- Job: body of a blank filler for a server's drive bay. It guides the filler, throttles the air and ties the front together.
- Datum: the filler's front face, its centreline (left negative) and the tub's underside.
- Bay: at least 76.3 x 15.8 mm, closed above, free to 130 mm deep.
- Floor post, 4 mm wide and 4 mm high, at x = -29. It must stop the filler with its front end 102 mm deep, and runs on to the rear.
- In front, at 16.85 mm deep: a 0.05 mm steel sheet with 4 mm holes at x = -33, 6.5 and 33.7, 7.75 mm up, and 33 hexagonal vents, 3.2 mm across flats.
- Ahead of it, a bezel with 2.85 mm bores on the same axes. The left one only pierces the bezel's 2.6 mm face. The other two run back to the sheet and widen evenly to 3.1 mm there, with a 0.4 mm lead-in. At the front, all three end in 5.5 mm seats, 1.6 mm deep.
- A latch presses 30 N rearward on the sheet at x = -36 to -29. The bezel is pulled forward with 30 N.
- Rear end: about 0.4 l/s at 10 Pa.
- V-0 plastic; two side slides at most; 200,000 a year.

The shape is an open box that a mould can release upward, with one slide for each end. It is PC-ABS V0 with 1.75 mm side walls and a 1.6 mm floor. One degree of draft makes it widest at the rim, 75.5 mm, which leaves 0.8 mm in the narrowest bay.

Three studs on the front wall go through sheet and bezel and are heat-staked into 5.2 mm heads. They taper from 3.0 to 2.73 mm, and their 0.4 mm root radius fits inside the sheet's 4 mm holes. One stud alone would carry the 30 N at 5.1 MPa. The front wall repeats the sheet's vents and stays solid where the latch presses.

At the rear, 27 holes of 2.8 mm give 166 mm², or 0.42 l/s at 10 Pa. A 5 mm wide slot ends at 102 mm and meets the post. The nose tapers by 6 degrees to find the bay, and is cored out.

The gate sits in a 0.6 mm well, clear of the bay's floor. A 0.5 mm pad above it keeps the floor 1.5 mm thick there.

The model, in CadQuery:

```python
"""Tub."""

from math import cos, radians, tan
import cadquery as cq

WEB_Y = 16.8
SHEET = 0.05  # thickness of the steel sheet in front of the tub
TUB_Y = WEB_Y + SHEET
WELL_Y = (19, 110)
LENGTH = 116.5
DRAFT, FINE_DRAFT = 1, 0.5
HEIGHT = 15.5
MID_Z = HEIGHT / 2
ROOM_R = 0.5
STUD_X = (-33, 6.5, 33.7)
STUD_D = 3
STUD_R = 0.4
LEAD_IN = 0.4
HEAD_D = 5.2
HEAD_H = 1.05
HEAD_SEAT_Y = 1.6
TUB_W, TUB_H, WALL, FLOOR, WELL_R = 75.5, 15.2, 1.75, 1.6, 0.3
NOSE_TAPER, NOSE_POCKET = 6, (71.6, 11.8)
PORT_D, PORT_PITCH, PORT_X = 2.8, 3.78, -33
PORT_ROWS = {11.8: [*range(3), *range(4, 13), *range(14, 18)], 5.4: [3, *range(6, 14), 16, 17]}
KEY_X, KEY_Y, KEY_W, KEY_H = -29, 102, 5, 5.5
PAD_Y, PAD_D, PAD_H = 66.5, 10.5, 0.5
TUB_WELL_D, TUB_WELL_H, TUB_WELL_TAPER = 7, 0.6, 30  # keeps the gate's stub off the bay's floor
EJECTORS, EJECTOR_D, EJECTOR_DEPTH = [(KEY_X, 96), (0, 103), (30, 103), (-30, PAD_Y), (30, PAD_Y)], 7, 0.1
HEX_AF, HEX_PITCH, HEX_ROW, HEX_X = 3.2, 4.5, 3.9, -25
HEXES = [(HEX_X + i * HEX_PITCH, 0) for i in range(12) if i != 7]
HEXES += [(HEX_X + (i + 0.5) * HEX_PITCH, z) for i in range(12) if i != 7 for z in (-HEX_ROW, HEX_ROW)]


def station(y, x=0, z=0):
    """The cross plane at y, seen from the front; its normal points forward."""
    return cq.Workplane("XZ", origin=(x, y, z))


def make_well(depth):
    """The open room of the tub."""
    return (
        cq.Workplane("XY", origin=(0, sum(WELL_Y) / 2, TUB_H))
        .rect(TUB_W - 2 * WALL, WELL_Y[1] - WELL_Y[0])
        .extrude(-depth, taper=DRAFT)
        .edges("not >Z")
        .fillet(WELL_R)
    )


def make_key(end_y):
    """The arched key notch."""
    return station(end_y, x=KEY_X).slot2D(2 * KEY_H, KEY_W, 90).extrude(end_y - KEY_Y)


staked = True

top_x = TUB_W / 2
bottom_x = top_x - TUB_H * tan(radians(DRAFT))
tub = (
    station(WELL_Y[1])
    .polyline([(-bottom_x, 0), (bottom_x, 0), (top_x, TUB_H), (-top_x, TUB_H)])
    .close()
    .extrude(WELL_Y[1] - TUB_Y)
)
tub = tub.faces(">Y").wires().toPending().extrude(-(LENGTH - WELL_Y[1]), taper=NOSE_TAPER)
tub = tub.cut(make_well(TUB_H - FLOOR))

# Hollow nose, rear vents and key notch
pocket = cq.Sketch().rect(*NOSE_POCKET).vertices().fillet(ROOM_R)
tub = tub.cut(
    station(LENGTH, z=TUB_H / 2).placeSketch(pocket).extrude(LENGTH - WELL_Y[1] - WALL, taper=DRAFT)
)
tub = tub.cut(
    station(WELL_Y[1] + WALL)
    .pushPoints([(PORT_X + i * PORT_PITCH, z) for z, row in PORT_ROWS.items() for i in row])
    .circle(PORT_D / 2)
    .extrude(2 * WALL)
)
tub = tub.cut(make_key(LENGTH))

# Front vents
tub = tub.cut(
    cq.Workplane("ZX", origin=(0, TUB_Y, 0))
    .pushPoints([(MID_Z + z, x) for x, z in HEXES])
    .polygon(6, HEX_AF / cos(radians(30)))
    .extrude(WELL_Y[0] + WALL - TUB_Y)
)

# Gate pad with the well under it, and ejector seats
tub = tub.union(cq.Workplane("XY", origin=(0, PAD_Y, FLOOR)).circle(PAD_D / 2).extrude(PAD_H))
tub = tub.cut(
    cq.Workplane("XY", origin=(0, PAD_Y, 0))
    .circle(TUB_WELL_D / 2)
    .extrude(TUB_WELL_H, taper=TUB_WELL_TAPER)
)
tub = tub.cut(
    cq.Workplane("XY", origin=(0, 0, FLOOR))
    .pushPoints(EJECTORS)
    .circle(EJECTOR_D / 2)
    .extrude(-EJECTOR_DEPTH)
)

# Studs; as moulded, their tapered tips hold the volume of the heads
forward = cq.Vector(0, -1, 0)
stud_l = TUB_Y - HEAD_SEAT_Y
tip_d = STUD_D - 2 * stud_l * tan(radians(FINE_DRAFT))
for x in STUD_X:
    tub = tub.union(
        cq.Workplane(obj=cq.Solid.makeCone(STUD_D / 2, tip_d / 2, stud_l, cq.Vector(x, TUB_Y, MID_Z), forward))
    )
tub = tub.edges("%CIRCLE").filter(lambda e: abs(e.Center().y - TUB_Y) < SHEET).fillet(STUD_R)
for x in STUD_X:
    seat = cq.Vector(x, HEAD_SEAT_Y, MID_Z)
    if staked:
        head = cq.Solid.makeCylinder(HEAD_D / 2, HEAD_H, seat, forward)
    else:
        tip_l = HEAD_H * (HEAD_D / (tip_d - LEAD_IN / 2)) ** 2
        head = cq.Solid.makeCone(tip_d / 2, (tip_d - LEAD_IN) / 2, tip_l, seat, forward)
    tub = tub.union(cq.Workplane(obj=head))

result = tub
```
